Please design the small bracket that carries the dust flap on a kettle's spout. Take the centre of the hinge pin as the datum.

The pin is 1.4 mm thick and lies across the spout. The mouth's plane is 1.7 mm below it, with the mouth's back edge straight underneath. From there the copper wall of the spout falls away backward at about 53 degrees to the mouth. The flap's two knuckles run on the pin either side of the bracket, 3.1 mm apart. The flap's upper face lies 0.8 mm from the pin's centre, and its leaf begins 2.4 mm out, between the knuckles.

The bracket must also stop the flap at 143 degrees from shut. It carries a flap of about 2 g and the flick of a finger, in steam and near a flame. Quantity: 1,500 a year.

Everything this bracket does happens in one plane, so a flat plate is enough: copper, 2.5 mm thick, laser cut. That leaves 0.3 mm to each knuckle.

Round the pin it is a disc of 2.1 mm radius with a 1.5 mm hole, which leaves a web of 1.35 mm, or about 1 mm where the mouth trims it, and clears the leaf, whose nearest corner is 2.53 mm from the pin's centre, by 0.43 mm. A horn rises behind it. Its front edge lies exactly where the flap's upper face comes at 143 degrees, and it runs 3.6 mm out, so it catches the leaf over the last 1.2 mm.

The foot is cut to the line of the spout's back and meets it over about 4 mm. It is silver-brazed there, because soft solder could melt near the flame.

CAD program (CadQuery, mm):

```python
"""Hinge ear."""

from math import cos, pi, radians, sin
import cadquery as cq

SHEET = 0.8  # spout, flap, handle and lid
PLATE = 2.5  # lugs, handle ends and hinge ear
RIVET_PLAY = 0.1
SPOUT = [
    ((83, 114), (85, 52), 24),
    ((89, 110), (95, 55), 20.5),
    ((92, 110.5), (106.5, 62), 18),
    ((94, 112.5), (117, 77), 15.5),
    ((95, 116), (120, 96), 13),
    ((95.5, 121), (117, 113), 10.5),
    ((95.5, 128), (115, 126), 9),
    ((96, 136), (115.5, 135.5), 8.5),
    ((99, 143), (119, 142), 7.5),
    ((104.5, 149.5), (127.5, 147), 6.5),
]
MOUTH_BACK, MOUTH_SLOPE = (103, 147.5), 5
PIN_D = 1.4
CURL_R = 0.8
FLAP_OPEN = 143
FLAP_LIFT = 0.1
EAR_R, HORN_L = 2.1, 3.6  # the horn stops the open flap
EAR_BACK = [(-3.3, 1.6), (-2.4, -1.2), (-4.6, -4), (0, -7)]  # from the horn down into the spout

PIN_H = CURL_R + SHEET + FLAP_LIFT  # hinge pin above the mouth
MOUTH = cq.Location((MOUTH_BACK[0], 0, MOUTH_BACK[1]), (0, 1, 0), MOUTH_SLOPE)
HINGE = MOUTH * cq.Location((0, 0, PIN_H))


def spout_form():
    """The near half of the spout as a solid of half-oval sections, before root and mouth are trimmed."""
    sections = []
    for (bx, bz), (fx, fz), half in SPOUT:
        back, front, out = cq.Vector(bx, 0, bz), cq.Vector(fx, 0, fz), cq.Vector(0, -half, 0)
        turns = [k * pi / 8 for k in range(9)]
        oval = [(back + front) * 0.5 + (back - front) * (0.5 * cos(a)) + out * sin(a) for a in turns]
        curve = cq.Edge.makeSpline(oval, tangents=[out, out * -1], parameters=turns, scale=False)
        sections.append(cq.Wire.assembleEdges([curve, cq.Edge.makeLine(front, back)]))
    return cq.Solid.makeLoft(sections)


def spout_profile():
    """The long section of the spout up to its mouth, as a thick plate about the hinge pin."""
    section = cq.Workplane(obj=spout_form()).faces(">Y").val()
    plate = cq.Workplane("XZ").newObject([section]).extrude(PLATE, both=True).val()
    to_pin = cq.Location((0, 0, 0), (1, 0, 0), -90) * HINGE.inverse
    above_mouth = cq.Workplane(origin=(0, -PIN_H, 0)).box(100, 20, 4 * PLATE, centered=(True, False, True))
    return cq.Workplane(obj=plate.moved(to_pin)).cut(above_mouth)


# About the hinge pin. The open flap leans on the horn; the foot lies along the back of the spout.
turn = radians(FLAP_OPEN)
horn = [
    (along * cos(turn) + CURL_R * sin(turn), along * sin(turn) - CURL_R * cos(turn))
    for along in (0, HORN_L)
]
horn_and_foot = cq.Workplane().polyline([*horn, *EAR_BACK]).close().extrude(PLATE / 2, both=True)

ear = (
    cq.Workplane()
    .circle(EAR_R)
    .extrude(PLATE / 2, both=True)
    .union(horn_and_foot)
    .cut(spout_profile())
    .faces(">Z")
    .workplane(origin=(0, 0, 0))
    .hole(PIN_D + RIVET_PLAY)
)

result = ear
```
